The one air connection that the user of a therapy glove makes: hose to wrist, with one hand. Datum: the face that the connector stops against; distances from it along the axis, in mm.

- A spigot 10 long stands on that face: 7.8 at its foot, 7.4 at 6.6, a 7.8 crest at 7, then narrowing to 6.8.
- A rubber ring, 10 x 7 and 3 long, is to seal on it just behind the crest.
- Hose: soft polyurethane, 8 x 5, leading away along the axis.
- The axis runs 10.5 above the sleeve of the glove.
- Air from -60 to +120 kPa; must hold against pressure yet come off with a pull.
- Weak or stiff fingers must be able to grip it.
- 8,000 a year.

Grip decides the outside: a flat hood 34 mm wide, 14 mm high and 21 mm long, narrowing toward the hose. It clears the sleeve by 3.5 mm. The hood is hollow with 1.8 mm walls and opens at the mouth, so the whole piece is moulded in ABS along its bore.

Inside stands a round socket. The ring is glued in its seat, 3.4 to 6.4 mm from the face, just short of the spigot's crest at 7 mm. It therefore both seals and latches. The ring seals on about 7.6 mm of spigot, so at 120 kPa the air pushes the connector off with 0.12 x 45 mm² = 5.4 N; the ring should hold about 20 N, which is to be tested. Beyond the ring the bore is 8.3 mm, which guides the crest with 0.25 mm of play all round.

The hose end is a 10 mm spigot with a 6.3 mm crest, which stretches the hose by a quarter. Its barb rises 0.2 mm and strips from the mould.

CAD program (CadQuery, mm):

```python
"""Hose connector. The grey hose connector; x runs from its mouth toward the hose."""

import math
import cadquery as cq

HOSE_BORE = 5
HOSE_BARB = 5.9
BARB_RISE = 0.2
GLUE_GAP = 0.06
CONNECTOR_L, CONNECTOR_W, CONNECTOR_H, SPIGOT_D, SPIGOT_L = 21, 34, 14, 7.4, 10
SEAL_D = 10
SEAL_SEAT = 6.4


def tan(degrees):
    return math.tan(math.radians(degrees))


def turned(*outline):
    """A round body about x from its (radius, x) outline."""
    return cq.Workplane("ZX").polyline(outline).close().revolve(360, (0, 0, 0), (0, 1, 0))


def post(d, x0, x1, draft=0.5):
    """A round post, d across at x0, that grows toward x1 by its draft."""
    return turned((0, x0), (d / 2, x0), (d / 2 + abs(x1 - x0) * tan(draft), x1), (0, x1))


def barb(d, length, lead=0.3):
    """The (radius, x) outline of a spigot with one barb, low enough to strip from its mould."""
    r, crest = d / 2, length - min(3, length / 2)
    return [(r + BARB_RISE + 0.02, 0), (r, crest - 0.4), (r + BARB_RISE, crest), (r - lead, length)]


def spigot(d, length, lead=0.3):
    return turned((0, 0), *barb(d, length, lead), (0, length))


def oblong(rows):
    """A body along x through rounded rectangles: (x, width, height, radius)."""
    sections = [
        cq.Sketch().rect(width, height).vertices().fillet(radius).reset().moved(cq.Location(cq.Vector(0, 0, x)))
        for x, width, height, radius in rows
    ]
    return cq.Workplane("YZ").placeSketch(*sections).loft(ruled=True)


def connector_hood(inset):
    """The connector's grip, so far inside its skin."""
    return oblong([
        (0, CONNECTOR_W - 2 * inset, CONNECTOR_H - 2 * inset, 4 - inset),
        (CONNECTOR_L - 9 - inset / 3, CONNECTOR_W - 1 - 2 * inset, CONNECTOR_H - 0.4 - 2 * inset, 4 - inset),
        (CONNECTOR_L - inset, CONNECTOR_W - 14 - 1.3 * inset, CONNECTOR_H - 1.2 - 2 * inset, 4 - inset),
    ])


wall, end, bore, seat, guide = 1.8, CONNECTOR_L, HOSE_BORE / 2, (SEAL_D + GLUE_GAP) / 2, SPIGOT_D / 2 + BARB_RISE + 0.25

passage = turned(
    (0, 0),
    (seat + 0.07, 0),
    (seat, SEAL_SEAT),
    (guide, SEAL_SEAT),
    (guide - 0.15, end - wall),
    (bore - 0.6, end - wall),
    (bore - 0.72, end + SPIGOT_L),
    (0, end + SPIGOT_L),
)

result = (
    connector_hood(0)
    .cut(connector_hood(wall))
    .union(post(SEAL_D + 2.2, 0, end, 0.6))
    .union(spigot(HOSE_BARB, SPIGOT_L).translate((end, 0, 0)))
    .cut(passage)
)
```
